- Holds two guide pins in the back of a fibre ferrule, so that they neither follow a plug out nor get pushed in.
- Datum: centre of the ferrule's back face, 7 wide and 3 high (mm).
- Pins: 0.7 across, at 2.3 to each side. Each has a groove 0.4 across, from 0.1 inside the face to 0.3 behind it, then a head 0.7 across.
- A fibre ribbon, 3.1 x 0.3, already fixed, leaves through the middle of the face.
- Behind the part, a housing wall supports only the outer 0.7 at each side. The ferrule pushes toward it with up to 11.8 N.
- It must go on after pins and ribbon are in place. 200,000 a year.

Pins and ribbon are there first, so closed holes won't do. The keeper is a fork: three slots, all open at the same edge, that slide over the two pin grooves and the ribbon in one movement.

It is blanked from stainless 304 strip, 0.3 thick, which fills the part of the groove that stands behind the ferrule. The slots for the pins are 0.5 wide. They clear the 0.4 necks and catch the 0.7 heads by 0.1 on each side. The middle slot is 3.3 wide and leaves 0.1 at each edge of the ribbon.

The outline matches the ferrule's back, 7 x 3, so thrust passes straight through the metal to the wall: 11.8 / (2 x 0.7 x 3) = 2.8 MPa. Glue on the ferrule's back keeps the fork from sliding off again.

CAD program (OpenSCAD, mm):

```openscad
// Pin keeper.

$fn = 96;

FIT = 0.1;
MT_HEIGHT = 2.5;
MT_FLANGE_WIDTH = 7;
MT_FLANGE_HEIGHT = 3;
PIN_Y = 2.3;
PIN_NECK = 0.4;
KEEPER = 0.3;
RIBBON_SLOT = 3.3;

// A rounded outline between its four edges.
module span(u0, u1, v0, v1, radius) {
    translate([u0 + radius, v0 + radius])
        offset(r = radius)
            square([u1 - u0 - 2 * radius, v1 - v0 - 2 * radius]);
}

KEEPER_SLOTS = [[-PIN_Y, PIN_NECK + FIT], [0, RIBBON_SLOT], [PIN_Y, PIN_NECK + FIT]];

module keeper() {
    linear_extrude(height = KEEPER)
        difference() {
            span(-MT_FLANGE_WIDTH / 2, MT_FLANGE_WIDTH / 2,
                 -MT_FLANGE_HEIGHT / 2, MT_FLANGE_HEIGHT / 2, KEEPER);
            for (slot = KEEPER_SLOTS) {
                y = slot[0];
                width = slot[1];
                span(y - width / 2, y + width / 2, -PIN_NECK / 2, MT_HEIGHT, KEEPER / 2);
            }
        }
}

keeper();
```
